Each wheel of a toy car needs a bearing piece between its steel axle and an ABS housing. One design serves all four places, so 400,000 a year.

The axle is hexagon wire, 2.5 mm across its flats. The housing has a round bore of 5.15 mm; at the front only its outermost 2 mm carries load. The wheel's hub, 5.6 mm across, ends 2.2 mm outside the housing's face, and we want about 1 mm of end play there. The axle may therefore shift 1 mm either way, and the bore must stay covered.

Load: 20 N when someone leans on the car. Speed: up to 300 rpm, greased. It is pushed on from the axle's end by hand and must then stay put.

Steel hexagon inside, ABS bore outside: the piece should turn with the axle and slide in the bore. Acetal slides well on ABS and moulds accurately.

The body is 5 mm across where it enters the bore, which gives 0.15 mm of play. On the 2 mm that carries, 20 N makes 2 MPa. The body is 6 mm long: 2 mm of bore and 1 mm of shift either way need 4, and the rest is spare.

The flange is 7 mm across and 1.2 mm thick. It fills the 2.2 mm gap up to the wanted 1 mm of play, and keeps the wheel's hub off the housing.

The socket is 2.58 mm across its flats, so it slides on easily. Three ribs, 0.35 mm wide, pinch the wire by 0.04 mm each over the last 3 mm. Narrow ribs give way where a full press fit might split the wall, which is about 1 mm at the hexagon's corners. The mouth has a lead-in.

The model, in FreeCAD:

```python
"""Bush. Turns with the axle; its flange lies against the wheel's hub"""

import math
import FreeCAD as App
import Part
from FreeCAD import Vector

AXLE_HEX, HEX_SLIP = 2.5, 0.08  # drawn hexagon wire across its flats, and the play of a socket on it
GRIP_RIB = 0.35
BUSH_GRIP = 3
BUSH_D = 5
BUSH_LENGTH = 6
FLANGE_D = 7
FLANGE = 1.2
PRESS = 0.04


def post(x, y, root, tip, d, taper=0.6):
    """An upright round boss or core pin, d across at its tip."""
    height = abs(tip - root)
    return Part.makeCone(d / 2 + height * math.tan(math.radians(taper)), d / 2, height, Vector(x, y, root), Vector(0, 0, tip - root))


def hexagon(across_flats, z):
    radius = across_flats / math.sqrt(3)
    points = [Vector(radius * math.cos(k * math.pi / 3), radius * math.sin(k * math.pi / 3), z) for k in range(6)]
    return Part.makePolygon(points + points[:1])


def hex_socket(mouth, end, grip=0):
    """It slides on an axle's hexagon, which keys it. Three narrow ribs pinch the axle over the last grip, and go on with a thumb's 35 N"""
    flat, crest = (AXLE_HEX + HEX_SLIP) / 2, AXLE_HEX / 2 - PRESS
    socket = Part.Face(hexagon(2 * flat, mouth)).extrude(Vector(0, 0, end - mouth))
    wide = 2 * flat + 0.6
    narrow = wide - 2 * 0.4 * math.tan(math.radians(40))
    lead_in = Part.makeLoft([hexagon(wide, mouth), hexagon(narrow, mouth + 0.4)], True, True)
    socket = socket.fuse(lead_in).removeSplitter()
    if grip:
        profile = [(crest, end), (crest, end - grip), (flat + 0.1, end - grip - 1), (flat + 0.1, end)]
        points = [Vector(-GRIP_RIB / 2, y, z) for y, z in profile]
        rib = Part.Face(Part.makePolygon(points + points[:1])).extrude(Vector(GRIP_RIB, 0, 0))
        for angle in (0, 120, 240):
            socket = socket.cut(rib.rotated(Vector(0, 0, 0), Vector(0, 0, 1), angle))
    return socket


bush = Part.makeCylinder(FLANGE_D / 2, FLANGE, Vector(0, 0, -FLANGE))
end = -FLANGE - BUSH_LENGTH
bush = bush.fuse(post(0, 0, -FLANGE, end, BUSH_D - 0.1)).removeSplitter()  # BUSH_D across where it enters its journal
bush = bush.makeChamfer(0.2, [e for e in bush.Edges if abs(e.CenterOfMass.z - end) < 1e-4])
bush = bush.cut(hex_socket(end, 0, BUSH_GRIP)).removeSplitter()

result = bush
Part.show(result)
```
